In a camera gimbal, each of two small motors is held by its rotating bell at the end of an arm. The motor must slide along its axis for balancing and then be locked.

- Bell: 28 h6, with a plain steel band 7.5 mm long; at least 3 mm of slide is wanted. Beside it is a 27.6 mm base that turns separately and must stay free.
- The arm's other end butts against a 2 mm plate, 36.5 mm from the motor's axis. The plate has two 2.7 mm holes, 7.5 mm either side of the centreline.
- A wire bundle about 4 mm thick runs down the centre of one face and must be tied on 24.5 mm from the axis.
- A hard landing tilts the motor in its seat with 0.6 N·m.
- Locking and release with a hex key.
- Weight matters, as it flies.
- 4,000 a year are needed.

A split ring grips the bell anywhere along its band. At 4 mm thick it leaves 3.5 mm of slide, and the M2.5 threads in the end face keep 0.75 mm of metal on each side. There is no shoulder in the bore to stop the motor.

The plate is milled from 6061-T6. The bore is finished to 28 H7 while the ring is whole, so play is 0.034 mm at most; the 1.2 mm slit is cut last. The bore is masked during anodising to keep its size.

The slit runs from the bore into one of two slots and frees a 3 mm jaw. An M2.5 screw from the edge closes it. At 0.08 N·m it pulls about 160 N; whether that holds 0.6 N·m at the loosest fit must be tested.

The slots leave a 4 mm middle bar for the cable tie. With the edges, 8 × 4 mm carries the landing: 600 / 21.3 = 28 MPa. The end threads' drill runs out into the slots.

CAD program (CadQuery, mm):

```python
"""Clamp arm."""

import math
import cadquery as cq


class M2_5:
    d = 2.5
    drill = 2.05
    clear = 2.7


DRILL_POINT = 118
LEAD_IN = 0.3
LINK_W = 24.5  # the flared end
CORNER_PITCH = 15  # between the two screws in the end face
INSIDE_R = 1.7
EDGE_BREAK = 0.25  # chamfer round the outline and the slots, on the lower face only
SLOT_W = 7
ARM_T = 4
ARM_L = 36.5  # ring's centre to the end
ARM_W = 22
ARM_FLARE = (29.5, 32)
RING_D, RING_BORE = 31, 28  # H7 on the bell's h6: at most 0.034 of play, which the pinch screw takes up
ARM_SLOT_OFF = 5.5
ARM_SLOT_FROM = (16, 19.5)  # the plain side, the slit side
ARM_SLOT_TO = 31
JAW_W, SLIT_W = 3, 1.2  # the jaw lies between the slit and the arm's edge
PINCH_AT = 16.5
PINCH_TAP, PINCH_DRILL = 9, 10  # depths from the edge
CORNER_TAP = 4.8
ARM_END_DRILL = 9  # runs out into the slots


def corner_holes(x):
    return [(x, -CORNER_PITCH / 2), (x, CORNER_PITCH / 2)]


def tapped_hole(plane, thread, tap_depth, drill_depth, angle=DRILL_POINT):
    """A blind tapped hole from the plane's origin along its y axis."""
    point = thread.drill / 2 / math.tan(math.radians(angle / 2))
    return (
        cq.Workplane(plane)
        .polyline([(0, 0), (thread.d / 2, 0), (thread.d / 2, tap_depth), (thread.drill / 2, tap_depth), (thread.drill / 2, drill_depth), (0, drill_depth + point)])
        .close()
        .revolve(360, (0, 0), (0, 1))
    )


def slot(start, end, width, off=0):
    return cq.Workplane().center((start + end) / 2, off).slot2D(end - start, width).extrude(ARM_T)


def flared_plate(disc_d, neck_w, flare_from, flare_to, length):
    side = [(0, neck_w / 2), (flare_from, neck_w / 2), (flare_to, LINK_W / 2), (length, LINK_W / 2)]
    return (
        cq.Workplane()
        .polyline([(x, -y) for x, y in side] + side[::-1])
        .close()
        .extrude(ARM_T)
        .union(cq.Workplane().circle(disc_d / 2).extrude(ARM_T))
        .edges("|Z")
        .filter(lambda e: abs(abs(e.Center().y) - neck_w / 2) < 0.01)
        .fillet(INSIDE_R)
    )


SLIT_Y = JAW_W + SLIT_W / 2 - ARM_W / 2

arm = flared_plate(RING_D, ARM_W, *ARM_FLARE, ARM_L)
for start, side in zip(ARM_SLOT_FROM, (1, -1)):
    arm = arm.cut(slot(start, ARM_SLOT_TO, SLOT_W, side * ARM_SLOT_OFF))
arm = arm.faces("<Z").edges().chamfer(EDGE_BREAK)

# the bore, with a lead-in for the bell
arm = arm.faces("<Z").workplane(origin=(0, 0, 0)).cskHole(RING_BORE, RING_BORE + 2 * LEAD_IN, 90)

# the slit, from the bore into the short slot
arm = arm.cut(
    cq.Workplane()
    .box(ARM_SLOT_FROM[1] + SLOT_W / 2, SLIT_W, ARM_T, centered=(False, True, False))
    .translate((0, SLIT_Y, 0))
)

pinch = (PINCH_AT, -ARM_W / 2, ARM_T / 2)
arm = arm.cut(tapped_hole(cq.Plane(pinch, (1, 0, 0), (0, 0, 1)), M2_5, PINCH_TAP, PINCH_DRILL))
arm = arm.cut(cq.Workplane("XZ", origin=pinch).circle(M2_5.clear / 2).extrude(-(ARM_W / 2 + SLIT_Y)))

for x, y in corner_holes(ARM_L):
    arm = arm.cut(tapped_hole(cq.Plane((x, y, ARM_T / 2), (0, 1, 0), (0, 0, 1)), M2_5, CORNER_TAP, ARM_END_DRILL))

result = arm
```
